On one side of a grab's head, four 65 mm pins each need a seat in a 20 mm side plate. Measured from the grab's middle, the plate's faces lie at 132.5 and 152.5 mm, and the seat's inner end must lie at 110.5 mm to set the gap for the part on the pin. The worst pin loads its seat with 355 kN across the axis. The pin stands still. At the jaw pivot the plate is rounded off 65 mm from the axis, and a 12 mm rib is welded against the seat's outside. The yearly need is 480, for outdoor work.

The plate alone would bear 355,000 / (20 × 65) = 273 MPa under the pin. A boss 64 mm long, less its 1 mm lead-ins, brings that down to 88 MPa.

It is turned from S355 hollow bar, which welds to the plate. A 96 mm body passes through the plate and stands 22 mm out on the inside, which puts its end at 110.5 mm. A 100 mm shoulder, 22 mm high, rests on the outer face and fixes the depth without measuring.

Both ends can be welded all round. At the pivot 15 mm of plate is left outside the shoulder, enough for a 10 mm fillet. The bore is left small and finished to 65 mm after welding, in line with its mate, because welding pulls the plates.

The model, in OpenSCAD:

```openscad
// Boss.

$fn = 192;

mount_spread = 221;
pin_d = 65;
edge = 1; // lead-in of bores and pilots
head_t = 20;
head_gap = 265;
boss_d = 100; // a boss goes through its plate, up to the shoulder between these
pilot_d = 96;
boss_h = (head_gap - mount_spread) / 2;
pilot_l = head_t + boss_h;

// The inside of a half section from its top down, chamfered at both mouths.
function bore_wall(diameter, low, high, lead_in = edge) =
    let (radius = diameter / 2)
    [
        [radius + lead_in, high],
        [radius, high - lead_in],
        [radius, low + lead_in],
        [radius + lead_in, low]
    ];

// The outside of a boss whose shoulder lies on its plate at z = 0.
function shouldered_wall(pilot, length, diameter, height) = [
    [pilot / 2 - edge, -length],
    [pilot / 2, edge - length],
    [pilot / 2, 0],
    [diameter / 2, 0],
    [diameter / 2, height - edge],
    [diameter / 2 - edge, height]
];

function boss_wall(height) = shouldered_wall(pilot_d, pilot_l, boss_d, height);

module boss(height) {
    rotate_extrude()
        polygon(concat(boss_wall(height), bore_wall(pin_d, -pilot_l, height)));
}

boss(boss_h);
```
